- Joins a drone motor's turning cap and propeller to two bearings. Heights are from the motor's mounting face.
- Bearings: 5 mm bore, at 3.5 to 8.5 and 19 to 24; inner rings 6.9 mm outside.
- Cap: 5.00 mm bore, from 25 to 33, must never slip.
- Propeller: 5 mm H7 bore, 8 mm thick, lies on the cap and is changed often. An M5 nut, 6 mm high, clamps it.
- Lower end: an M3 x 6 screw and a 0.5 mm washer press a 1 mm thick O-ring on the lower bearing's inner ring.
- Load: 40 N upward pull, 0.62 N m, up to 20,000 rpm. Eccentricity becomes vibration.
- Outdoors. 4,000 made yearly.

Three fits on one 5 mm diameter decide this shaft. In the bearings it is 5.00 mm, a push fit. Under the cap it grows to 5.025 mm for a press. Under the propeller it drops to 4.98 mm, so the hub slides on by hand but stays centred.

Such steps need grinding, so I turn it from 420 stainless, harden it and grind the seats. The steel resists both wear from propeller changes and damp. It is ground between 60 degree centres, so both ends have 60 degree cones: in a 90 degree hole such a centre would touch only with its tip, and at the bare mouth of the M3 hole only on an edge. The top cone is 1.6 mm wide and runs into a 0.8 mm pilot hole. The centre's tip would reach 1.4 mm deep; the pilot ends at 1.8 mm and keeps it clear. The countersink of the M3 hole is 3.6 mm wide, which leaves the washer a rim of 0.4 mm.

A collar, 6.8 mm across and 1 mm long, separates the cap from the upper bearing and touches only the inner ring. The lower end stops at 2.7 mm. That leaves 0.8 mm for the 1 mm O-ring, whose squeeze takes up end play. The M3 hole is threaded 6.5 mm deep for 5.5 mm of screw, of which about 4.5 mm grips in full thread above the countersink; the 1 mm wall round it carries 40 N at 3 MPa. The top ends at 48 mm, 1 mm above the nut.

CAD program (build123d, mm):

```python
"""Motor shaft."""

from build123d import *

BEARING_W = 5
BEARING_Z = (3.5, 19)
TUBE_TOP = BEARING_Z[1] + BEARING_W
STATOR_H = 14
STATOR_Z = 11
CAP_Z = STATOR_Z + STATOR_H  # underside of the cap, which rests on the collar
SEAT_Z = 33
SHAFT_PRESS = 0.025
SHAFT_D, COLLAR_D, SHAFT_END, SHAFT_TOP = 5, 6.8, 2.7, 48
SHAFT_TAP = 6.5
SHAFT_DRILL = 8.5
SHAFT_CENTRE = 0.8  # centre hole in the top, for turning and grinding; radius at its mouth
PILOT_R, PILOT_DEPTH = 0.4, 1.8  # pilot hole that keeps the centre's tip clear; depth from the top
TAP_CENTRE = 1.8  # countersink of the M3 hole, the lower centre; radius at its mouth
CENTRE_CONE = 3 ** 0.5  # depth over radius of a 60 degree cone
HUB_PLAY = 0.02  # the propeller's seat is ground so much under its bore
LEAD_IN = 0.3
HUB_BORE = SHAFT_D
UP = (Align.CENTER, Align.CENTER, Align.MIN)

r, seat, hub, c = SHAFT_D / 2, (SHAFT_D + SHAFT_PRESS) / 2, (HUB_BORE - HUB_PLAY) / 2, LEAD_IN
with BuildPart() as shaft:
    with BuildSketch(Plane.XZ):
        Polygon((0, SHAFT_END), (r - c, SHAFT_END), (r, SHAFT_END + c), (r, TUBE_TOP), (COLLAR_D / 2, TUBE_TOP), (COLLAR_D / 2, CAP_Z), (seat, CAP_Z), (seat, SEAT_Z - 0.5),
                (hub, SEAT_Z), (hub, SHAFT_TOP - 0.5), (hub - 0.5, SHAFT_TOP), (SHAFT_CENTRE, SHAFT_TOP), (PILOT_R, SHAFT_TOP - (SHAFT_CENTRE - PILOT_R) * CENTRE_CONE),
                (PILOT_R, SHAFT_TOP - PILOT_DEPTH), (0, SHAFT_TOP - PILOT_DEPTH), align=None)
    revolve(axis=Axis.Z)
    with Locations((0, 0, SHAFT_END)):
        Cylinder(3 / 2, SHAFT_TAP, align=UP, mode=Mode.SUBTRACT)  # M3
        Cylinder(2.5 / 2, SHAFT_DRILL, align=UP, mode=Mode.SUBTRACT)
        Cone(TAP_CENTRE, 2.5 / 2, (TAP_CENTRE - 2.5 / 2) * CENTRE_CONE, align=UP, mode=Mode.SUBTRACT)

result = shaft.part
```
